If an actuator overruns its full stroke, the nut carrier meets the front rod housing. Something between them has to take the blow.

- Energy: about 2 J, from 26 kg at 320 mm/s with the motor still pushing.
- The carrier's front face is 33 mm across. The housing's rear face is 33 mm outside and 21 mm inside.
- A 20 mm rod passes through the middle and moves with the carrier.
- All of this happens inside a 34 mm bore, and the piece must not jam there when squeezed.
- When it first touches, carrier and housing are 8 mm apart.
- It travels with the carrier and must not drift along the rod.
- Grease, 0 to 40 °C. 500 a year.

2 J in a few millimetres, in a greasy bore, calls for a plain ring of hard NBR. It is flat, so it is die-cut from 8 mm sheet, and it is glued to the carrier.

I expect it to give 2.5 mm. The mean force is then 2 J / 2.5 mm = 800 N. On a ring of 28 mm outside and 20 mm inside, 302 mm², that is 2.7 MPa.

Rubber keeps its volume, so the ring must have room to spread. The rod blocks it on the inside. Squeezed from 8 to 5.5 mm, it grows to about 31.0 mm outside on average. The glued face can't spread, though, so the ring bulges: taken as a parabola, to about 32.4 mm at its widest. In the 34 mm bore that leaves 0.8 mm all round for the tolerances of sheet and die. A ring as wide as the carrier would wedge there, and one of 29 mm would bulge to about 33.9 mm, with no room left for those tolerances. The 29 mm ring would carry only 2.3 MPa, so the 28 mm ring asks for a slightly harder NBR. The 2.5 mm has to be confirmed by a drop or run-in test.

The model, in FreeCAD:

```python
"""Front bumper."""

import FreeCAD as App
import Part
from FreeCAD import Vector

ROD_D = 20
BUMPER_T, BUMPER_D = 8, 28  # meant to take the 2 J of an overrun in 2.5 mm, and to bulge clear of the 34 mm bore

outer = Part.makeCylinder(BUMPER_D / 2, BUMPER_T)
bore = Part.makeCylinder(ROD_D / 2, BUMPER_T + 2, Vector(0, 0, -1))

result = outer.cut(bore)
Part.show(result)
```
